Inside an oil-filled steering servo, the rear end of the motor's rotor needs a bearing seat, and the brake needs something to stand on. One part should do both.

It goes into the motor case: an 88 H7 bore, 8 mm deep, that ends on a shoulder. The shoulder's face is the datum. The bearing is a 6901, 24 mm across and 6 mm wide, with its inner face at the datum. The brake stands on the outer side. It is 56 mm across and holds 1.2 N m, and three M3 screws on a 48 mm circle, at 0°, 120° and 240°, clamp it together with a circuit board. Three 1.5 mm wires and a 2.5 mm lead come from the motor and must pass outside the brake at 155°. Angles run anticlockwise, as seen from the motor.

Nothing may work loose under the brake's torque. 24 a year.

The bearing must run true to the case, so this is a turned disc of 6061-T6, 8 mm thick to fill the seat. It is pressed in with 0.08 mm on the diameter; with both tolerances against it, 0.03 mm remains. No screws are needed to hold it. It lives in oil, so it stays uncoated and the fit is not altered.

The 24 mm bearing seat is open toward the motor and 6.3 mm deep. A 1.7 mm lip with a 20 mm bore closes the far side, and leaves the bearing 0.3 mm of room along the shaft. But the press squeezes the disc, and closes this seat by 0.004 to 0.012 mm. Bored to a plain 24.00 mm, it can grip the bearing's outer ring, which then cannot move along that room. So the seat is bored to 24.012 to 24.025 mm, and drawn at 24.018 mm; pressed in, it measures 24.000 to 24.021 mm.

Three tapped M3 holes go right through. The brake's 1.2 N m at 24 mm radius puts only 17 N on each screw. For the leads, a round-ended notch 14 mm wide is milled into the rim at 155°. Its floor lies at 29 mm radius, 1 mm outside the brake.

The model, in CadQuery:

```python
"""Servo carrier. The datum, the case's shoulder, lies at z = -182; the motor is above it, and the brake stands below the disc, at z = -190."""

import math
import cadquery as cq


def polar(r, angle):
    return r * math.cos(math.radians(angle)), r * math.sin(math.radians(angle))


def spaced(count, first=0):
    return [first + 360 * k / count for k in range(count)]


REAR_BEARING_Z = -188
CARRIER_R = 44
CARRIER_PRESS = 0.04
REAR_SEAT_R = 12.009  # bored to 24.012 to 24.025 across, since the press closes it by 0.004 to 0.012
CARRIER_Z = -182
BRAKE_Z = -190
BOARD_SCREWS = [polar(24, a) for a in spaced(3, 0)]
MOTOR_WAY = (155, 6)
CARRIER_NOTCH = (29, 14)

floor, width = CARRIER_NOTCH
top = cq.Workplane("XY", origin=(0, 0, CARRIER_Z))

carrier = (
    top.circle(CARRIER_R + CARRIER_PRESS)
    .extrude(BRAKE_Z - CARRIER_Z)
    .copyWorkplane(top)
    .cboreHole(2 * 10, 2 * REAR_SEAT_R, CARRIER_Z - (REAR_BEARING_Z - 0.3))
)
carrier = carrier.faces(">Z").edges(cq.selectors.RadiusNthSelector(0)).chamfer(0.5)
carrier = carrier.faces(">Z").edges(cq.selectors.RadiusNthSelector(-1)).chamfer(0.8)
carrier = carrier.faces("<Z").edges(cq.selectors.RadiusNthSelector(-1)).chamfer(0.5)

carrier = (
    carrier.copyWorkplane(top)
    .pushPoints([polar(CARRIER_R, MOTOR_WAY[0])])
    .slot2D(2 * (CARRIER_R - floor), width, MOTOR_WAY[0])
    .cutBlind(BRAKE_Z - CARRIER_Z)
    .copyWorkplane(top)
    .pushPoints(BOARD_SCREWS)
    .hole(3)
)

result = carrier
```
